Behind a servomotor's rear bearing lies a round well with the encoder in it. This cover closes the well and comes off for encoder service. Oil mist and hose water reach it from outside (IP65).

From the shield's flat rear face:
- Well mouth 87 mm diameter; the encoder ends 16 mm below the face.
- Round the mouth, a recess 93 mm across and 1.5 mm deep holds an 88 x 2 mm O-ring.
- Four blind M4 threads, 10 mm deep, on a 110 mm circle, at 45 degrees to the vertical. Their screws also earth the cover, so they need bare metal under their heads.
- The shield's flat area ends in a rounded edge, on a rim about 187 mm across.

Quantity: 2,000 a year.

The cover has to press an O-ring flat and find its own centre. I die cast it in A380, which forms plate and spigot in one shot, with only the four holes to drill before painting. The seats under the 7 mm screw heads are masked from the paint, so that the screws earth the cover.

The plate is 102 mm square with 20 mm corners, so metal goes where the screws are: 6.6 mm remains outside each 4.5 mm hole. It is 3.5 mm thick. Its flat underside squeezes the 2 mm cord to 1.5 mm, or 25%. The screws lie outside the O-ring, so their holes need no seals.

A hollow spigot, 86.4 mm across and 4 mm deep, drops into the well with 0.3 mm of play all round and keeps the plate centred while the screws go in. It ends 12 mm above the encoder. The sides have 3 degrees of draft and the outer edge is rounded by 1.5 mm.

The part in CadQuery (millimetres):

```python
"""Sensor cover."""

import cadquery as cq

CAST_DRAFT = 3
COVER_W = 102
COVER_R = 20
COVER_T = 3.5
COVER_CIRCLE = 110
COVER_SPIGOT_D = 86.4
COVER_SPIGOT_L = 4
CLEARANCE = {2: 2.4, 3: 3.4, 4: 4.5, 5: 5.5, 6: 6.6}


def half_section(points):
    """A wire to revolve about z, from (diameter, z) corners."""
    return cq.Workplane("XZ").polyline([(d / 2, z) for d, z in points]).close()


def cover_casting():
    inside = COVER_SPIGOT_D - 6
    outline = cq.Sketch().rect(COVER_W, COVER_W).vertices().fillet(COVER_R)
    plate = (
        cq.Workplane("XY")
        .placeSketch(outline)
        .extrude(COVER_T, taper=CAST_DRAFT)
        .faces(">Z")
        .edges()
        .fillet(1.5)
    )
    spigot = (
        half_section([(inside - 2, 0), (inside, -1), (inside + 0.6, -COVER_SPIGOT_L),
                      (COVER_SPIGOT_D - 0.6, -COVER_SPIGOT_L), (COVER_SPIGOT_D, 0)])
        .revolve(360, (0, 0, 0), (0, 1, 0))
        .faces("<Z")
        .edges(cq.selectors.RadiusNthSelector(-1))
        .fillet(0.8)
    )
    return plate.union(spigot)


cover = (
    cover_casting()
    .copyWorkplane(cq.Workplane("XY", origin=(0, 0, COVER_T)))
    .polarArray(COVER_CIRCLE / 2, 45, 360, 4)
    .hole(CLEARANCE[4])
)

result = cover
```
